This part is the point of contact between a robot's vacuum gripper and cartons, boards or sheet.

- It pushes by hand into an ABS socket. Measured up from the socket's lower face: a funnel from 10.4 mm to 8.8 mm bore at 2.3 mm, a land of 8.8 mm up to 3.5 mm, then a room of 10.8 mm up to 9.5 mm. The face around the mouth is 12.8 mm across.
- It seals there to -0.8 bar and stays in when the load is pulled off.
- Holding force with safety factor: 3.3 N at -0.25 bar, 6.4 N at -0.5 bar.
- It yields at least 6 mm to uneven loads and springs back.
- The nearest neighbours' centres are 21.9 mm away; they mustn't touch.
- It reaches at most 26 mm below the socket's face.
- Up to 7.4 l/min of air passes through it.
- 5 to 40 °C, rubbing on cardboard. 44,000 a year, plus spares.

Silicone springs back well, and at 50 Shore A it should still be soft enough to seal on board. At 44,000 a year it is moulded in several cavities.

The lip is 20 mm across, 1.9 mm from its neighbour. Its 18.8 mm mouth covers 278 mm², ideally 6.9 N at -0.25 bar. Bellows give way sooner: in 40 Shore A I estimate pull-off at 4.7 N, and at 6.1 N at -0.5 bar, which is 5% short of the 6.4 N asked. So the silicone is 50 Shore A, about 1.45 times as stiff. At -0.5 bar the bellows then deform as those of 40 Shore A do at -0.34 bar, where pull-off lies near 5.2 N, between my two estimates; 1.45 times that is 7.5 N. At -0.25 bar the stiffer bellows hold no less than 4.7 N, against 3.3 N asked. Both pull-offs are to be tested on first mouldings, which must also show that the harder lip still seals on board. Pressing the bellows down and pushing the bead home take about 1.45 times the force too.

Two and a half folds in a 23 mm height are meant to give an 8 mm stroke. Most bends are 1.3 mm thick, measured radially. The middle waist is 2 mm, to stay round while vacuum squeezes it and the load draws the folds out. The upper crest is 1.5 mm.

The 9.3 mm stem has a 2.15 mm wall, which the 8.8 mm land squeezes by 0.25 mm to seal. A 10.4 mm bead hooks 0.8 mm a side behind the land, with 0.3 mm of end play. It tapers to 7.7 mm so that it finds the funnel. A 5 mm bore carries the air.

CAD program (build123d, mm):

```python
"""Bellows cup, silicone of 50 Shore A, z up from its lip; the socket's lower face is at CUP_H."""

from build123d import *

UNDERSIDE = 33  # of the gripper's body, above the cups' lips; a seal and the part with the sockets lie between
CARRIER_H = 9.5
SOCKET_H = 3.5
SEAL_T = 0.5
CUP_H = UNDERSIDE - SEAL_T - CARRIER_H
LIP_D, FOLD_D, WAIST_D, NECK_D = 20, 21, 14.5, 12.5
FOLD_STEP, NECK_Z, FOLD_R, LIP_LAND = 3, 15.5, 1, 0.6
FOLD_WALLS = (1.3, 1.3, 2, 1.5, 1.3)  # radial, at each bend from the lip up: the thick middle waist stays round under vacuum while the load draws the folds out
CUP_BORE, STEM_D = 5, 9.3  # the socket squeezes the stem's wall by an eighth
BEAD_D, BEAD_TIP_D, BEAD_H, BEAD_LAND, BEAD_PLAY = 10.4, 7.7, 3, 0.8, 0.3

folds = [((WAIST_D if k % 2 else FOLD_D) / 2, k * FOLD_STEP) for k in range(1, 5)] + [(NECK_D / 2, NECK_Z)]
bead = CUP_H + SOCKET_H + BEAD_PLAY
with BuildPart() as cup:
    with BuildSketch(Plane.XZ) as wall:
        Polygon((LIP_D / 2, 0), (LIP_D / 2, LIP_LAND), *folds, (NECK_D / 2, CUP_H), (STEM_D / 2, CUP_H), (STEM_D / 2, bead), (BEAD_D / 2, bead),
                (BEAD_D / 2, bead + BEAD_LAND), (BEAD_TIP_D / 2, bead + BEAD_H), (CUP_BORE / 2, bead + BEAD_H), (CUP_BORE / 2, CUP_H - FOLD_STEP),
                *reversed([(r - thickness, z) for (r, z), thickness in zip(folds, FOLD_WALLS)]), (LIP_D / 2 - LIP_LAND, 0), align=None)
        bends = wall.vertices().filter_by_position(Axis.Y, FOLD_STEP / 2, NECK_Z + LIP_LAND)
        chamfer(bends.sort_by(Axis.X)[:-2], LIP_LAND)
        fillet(wall.vertices().group_by(Axis.X)[-1], FOLD_R)
    revolve(axis=Axis.Z)

result = cup.part
```
